The curved hip guide of an exoskeleton ends in front of the wearer's left hip, and its end needs a closed, blunt cap that also holds the front of a bellows. The guide's beam is 20 mm wide and 25 high, on a 164 mm radius, with an M4 thread in the middle of its end face. Seen from that middle, the bellows' end frame reaches 36 mm toward the body, 19 outward, 19.5 up and 48.5 down; it is taped on 2° back round the arc. When the leg is spread, the waist strap comes close to the cap's upper edge on the body side. Arms and clothing brush past it. Light knocks only, 20 a year.

The cap has to fill a 55 × 68 mm frame from a single screw that sits high and to one side, with a bowed front. Printed nylon does that in one piece, and 20 a year would never pay for a mould.

Its rear edge is a flat band that follows the arc for 2° and gives the bellows' frame a face for its tape. The beam's end sits in a recess there, with 0.3 to 0.5 mm of play on two sides, which also keeps the cap from turning on its screw. The front bows out by 13 mm and is drawn in at both sides, so that sleeves slide off. The upper edge on the body side is bevelled to clear the waist strap. Run straight back through the flat band, the bevel would leave the corner of the bellows' thin metal frame up to 4 mm bare, and clothing would catch on it; with no bevel there, the band's own corner would touch the strap. So the bevel climbs 9 mm on its way back across the band, up to the frame's corner. The nylon covers the frame from the front, and sleeves slide up the slope and over it.

Solid, it would be a heavy lump, so two hollows are cut from behind, below and beside the screw. The M4 head sits in an 8 mm counterbore, on 5 mm of nylon.

CAD program (FreeCAD, mm):

```python
"""Arc nose left.

Drawn about the hip's centre, which lies on the arc's axis: z is up, the wearer faces -x, and straight outboard is -y.
The middle of the beam's end face is at (-118, -113.9, 108.5), 46 degrees forward of straight outboard.
"""

import math
import FreeCAD as App
import Part
from FreeCAD import Vector

BAND_R = (128, 183)
BAND_Z = (60, 128)
BAND_END = 44
RAIL_R = 164
BEAM_W = 20
BEAM_Z = (96, 121)
BEAM_FRONT = -46
THREAD = {2.5: (0.45, 2.9), 3: (0.5, 3.4), 4: (0.7, 4.5), 5: (0.8, 5.5), 6: (1, 6.6), 8: (1.25, 9)}
UP = Vector(0, 0, 1)


def sin(degrees):
    return math.sin(math.radians(degrees))


def cos(degrees):
    return math.cos(math.radians(degrees))


def polar(radius, angle, z=0):
    return Vector(radius * cos(angle), radius * sin(angle), z)


def on_arc(radius, angle, z=0):
    """A point of the left hip arc."""
    return polar(radius, angle - 90, z)


def outline(points, place=App.Placement()):
    corners = [place.multVec(Vector(*point)) for point in points]
    return Part.Face(Part.makePolygon(corners + corners[:1]))


def arc_band(radii, angles, zs):
    """A curved bar of the left hip arc."""
    section = outline([
        on_arc(radii[0], angles[0], zs[0]),
        on_arc(radii[0], angles[0], zs[1]),
        on_arc(radii[1], angles[0], zs[1]),
        on_arc(radii[1], angles[0], zs[0]),
    ])
    return section.revolve(Vector(0, 0, 0), UP, angles[1] - angles[0])


BEAM_R = (RAIL_R - BEAM_W / 2, RAIL_R + BEAM_W / 2)
BAND_MID = (sum(BAND_R) / 2, sum(BAND_Z) / 2)


def radial(angle, radius=0, z=0):
    """The plane across the left hip arc at an angle: x outward, y up, facing the front."""
    turn = App.Rotation(on_arc(1, angle), UP, on_arc(1, angle - 90), "ZXY")
    return App.Placement(on_arc(radius, angle, z), turn)


def beam_room(angles):
    return arc_band((BEAM_R[0] - 0.5, BEAM_R[1]), angles, (BEAM_Z[0] - 0.3, BEAM_Z[1]))


def make_arc_nose_left():
    face = radial(BEAM_FRONT, *BAND_MID)
    outward = on_arc(1, BEAM_FRONT)
    forward = on_arc(1, BEAM_FRONT - 90)
    width, height, bulge = BAND_R[1] - BAND_R[0], BAND_Z[1] - BAND_Z[0], 13
    screw = on_arc(RAIL_R, BEAM_FRONT, sum(BEAM_Z) / 2)

    # bowed from top to bottom
    low, middle, high, back_high, back_low = [
        face.multVec(Vector(-width / 2, y, z))
        for y, z in ((-height / 2, 1), (0, bulge), (height / 2, 1), (height / 2, 0), (-height / 2, 0))
    ]
    bow = Part.Wire([
        Part.Arc(low, middle, high).toShape(),
        Part.LineSegment(high, back_high).toShape(),
        Part.LineSegment(back_high, back_low).toShape(),
        Part.LineSegment(back_low, low).toShape(),
    ])
    nose = Part.Face(bow).extrude(outward * width)

    # and drawn in at both sides
    sides = [(-width / 2, 0), (width / 2, 0), (width / 2, 1), (width / 2 - 9, bulge + 1), (9 - width / 2, bulge + 1), (-width / 2, 1)]
    nose = nose.common(outline([(x, -height / 2, z) for x, z in sides], face).extrude(UP * height))

    nose = nose.fuse(arc_band(BAND_R, (BEAM_FRONT, -BAND_END), BAND_Z)).removeSplitter()
    nose = nose.cut(beam_room((BEAM_FRONT, -BAND_END)))

    bevel = outline([(-width / 2 - 1, height / 2 - 13), (6 - width / 2, height / 2 + 1), (-width / 2 - 1, height / 2 + 1)], face)  # clears the waist strap when the leg is spread
    nose = nose.cut(bevel.extrude(forward * (bulge + 2)))
    climb = (UP * 2.1 - forward).normalize()
    nose = nose.cut(bevel.extrude(climb * (bulge + 2)))  # climbs across the band, which so covers the corner of the bellows' frame

    for xs, ys in (((-20, 20), (-21, -2)), ((-20, -5), (1, 21))):  # hollows
        hollow = Part.makeBox(xs[1] - xs[0], ys[1] - ys[0], 14, Vector(xs[0], ys[0], -8))
        nose = nose.cut(hollow.transformed(face.toMatrix()))

    nose = nose.cut(Part.makeCylinder(THREAD[4][1] / 2, 20, screw, forward))
    nose = nose.cut(Part.makeCylinder(8 / 2, 20, screw + forward * 5, forward))
    return nose.removeSplitter()


result = make_arc_nose_left()
Part.show(result)
```
